- Holds a ball bearing's outer ring in its housing, and so fixes a gear shaft endways. The machine has three such places.
- The bearing is 85 mm outside. The side face of its outer ring runs from 76 to 85 mm diameter and lies flush with the face that the cap sits on.
- In two places that face is the floor of a recess, 126 mm across and 10 mm deep. A gear wider than the recess turns 4 mm in front of the wall, and its 54 mm hub reaches through the cap to the inner ring.
- In the third place the wall is flat, and a circlip 56 mm across its eyes turns in front of the inner ring.
- Largest thrust, from a bevel pinion: 265 N m / 0.0365 m x tan 20° x sin 18.4° = 0.84 kN, toward the cap.
- Splashing oil.
- 180 a year.

One cap has to serve all three places, so the recess with the gear in front sets its shape. It is a C45 disc of 125 x 10 mm, turned and then drilled on the mill, and it fills the recess without standing out of the wall.

The 76 mm bore leaves a 4.5 mm rim over the outer ring and stays off the inner one. It also clears the gear's hub by 11 mm all round.

Four M6 cap screws sit on a 106 mm circle, about midway between the 85 mm bearing seat and the edge of the recess. Their heads are sunk 6 mm and end flush, because a raised head would use up the 4 mm in front of the gear. That leaves 4 mm of steel under each head, which is enough: the thrust is 840 / 4 = 210 N a screw.

The model, in OpenSCAD:

```openscad
// Bearing cap.

$fn = 192;
eps = 0.01;

CLEARANCE = 6.6;    // M6
COUNTERBORE = 11;

function polar(r, angle) = [r * cos(angle), r * sin(angle)];

function ring(d, count, start = 45) =
    [for (k = [0 : count - 1]) polar(d / 2, start + 360 * k / count)];

BEARING_CAP_HOLES = ring(106, 4);

d = 125;
thick = 10;
edge = 1.5;
holes = BEARING_CAP_HOLES;
hole = 76;
grip = 4;

// A round along z with both ends chamfered.
module turned(d, h, edge) {
    rotate_extrude()
        polygon([
            [0, 0],
            [d / 2 - edge, 0],
            [d / 2, edge],
            [d / 2, h - edge],
            [d / 2 - edge, h],
            [0, h]
        ]);
}

// Round cutters at a list of centres, from z = low to z = high.
module bore(spots, d, low, high) {
    for (p = spots)
        translate([p[0], p[1], low])
            cylinder(d = d, h = high - low);
}

difference() {
    turned(d, thick, edge);
    bore([[0, 0]], hole, -eps, thick + eps);
    bore(holes, CLEARANCE, -eps, thick + eps);
    bore(holes, COUNTERBORE, grip, thick + eps);
}
```
